In the end cover of an air cylinder, a throttle needle moves up and down on a thread. This part provides that thread and keeps the needle in.

1. The cover's hole is 5.5 mm in diameter down to a ledge, then M5x0.5. The ledge is the datum.
2. The steel needle has an M3x0.5 stem and a 3.9 mm head below it. It is set with a key from above, and its stem reaches up to 1.0 mm above the ledge when one turn open.
3. When shut, the top of the needle's head is 4.9 mm below the ledge. The needle must be stopped after rising 1.5 mm.
4. This part may stand no more than 1.0 mm above the ledge, because the cover's corner is turned away there.
5. Air at 15 bar pushes on the 4 mm needle bore. The part must stay put when the needle is turned with 0.1 Nm.
6. It is fitted once, with the needle already in it, and wiped damp in use.
7. Supply 10,000 a year.

The stop position sets the length. The head may rise from 4.9 to 3.4 mm below the ledge, so the underside lies at 3.4 mm. With a 1 mm head above the ledge, the part is 4.4 mm long.

It is tapped M3 right through, so the needle screws in from below and its wider head can't follow the stem out. The load is small: 1.5 x π/4 x 4² = 19 N. Threadlocker on the outer thread keeps the part still while the needle turns.

The 5.4 mm head seats on the ledge. Because the needle fills the middle, the driving slot, 0.8 mm wide and 0.5 deep, is made for a forked driver.

Brass C360 cuts fine threads cleanly and runs well against a steel needle; nickel plating protects it. Both threads are cut in one chucking so that they share an axis. About 0.65 mm of wall remains between the M3 thread and the outer thread's relief.

The part in FreeCAD (millimetres):

```python
"""Needle retainer: z runs down from the top of its head, so the cover's ledge is at z = 1."""

import FreeCAD as App
import Part
from FreeCAD import Vector

NEEDLE_MOUTH = 5.5
RETAINER_D, RETAINER_HEAD, RETAINER_L = NEEDLE_MOUTH - 0.1, 1, 4.4
RETAINER_M = 5
RETAINER_ROOT = 4.3
SLOT_W, SLOT_DEEP = 0.8, 0.5  # for a forked driver
NEEDLE_M = 3
FINE_RELIEF = 1.25


def turned(outline):
    """Revolves an outline of (diameter, z) about the z axis."""
    points = [Vector(d / 2, 0, z) for d, z in outline]
    half = Part.Face(Part.makePolygon(points + points[:1]))
    return half.revolve(Vector(0, 0, 0), Vector(0, 0, 1), 360)


def solid(outline):
    """Closes an outline on the axis."""
    return [(0, outline[0][1]), *outline, (0, outline[-1][1])]


def thread_end(d, root, start, relief, tip):
    """Outline of a male thread, from the relief at its shoulder to its chamfered tip."""
    flank = (d - root) / 2
    return [(root, start), (root, start + relief - flank), (d, start + relief), (d, tip - flank), (root, tip)]


RETAINER = [(RETAINER_D, 0), (RETAINER_D, RETAINER_HEAD),
            *thread_end(RETAINER_M, RETAINER_ROOT, RETAINER_HEAD, FINE_RELIEF, RETAINER_L)]

retainer = turned(solid(RETAINER))
retainer = retainer.cut(Part.makeCylinder(NEEDLE_M / 2, RETAINER_L + 2, Vector(0, 0, -1)))
slot = Part.makeBox(NEEDLE_MOUTH, SLOT_W, SLOT_DEEP, Vector(-NEEDLE_MOUTH / 2, -SLOT_W / 2, 0))
retainer = retainer.cut(slot)

result = retainer.removeSplitter()
Part.show(result)
```
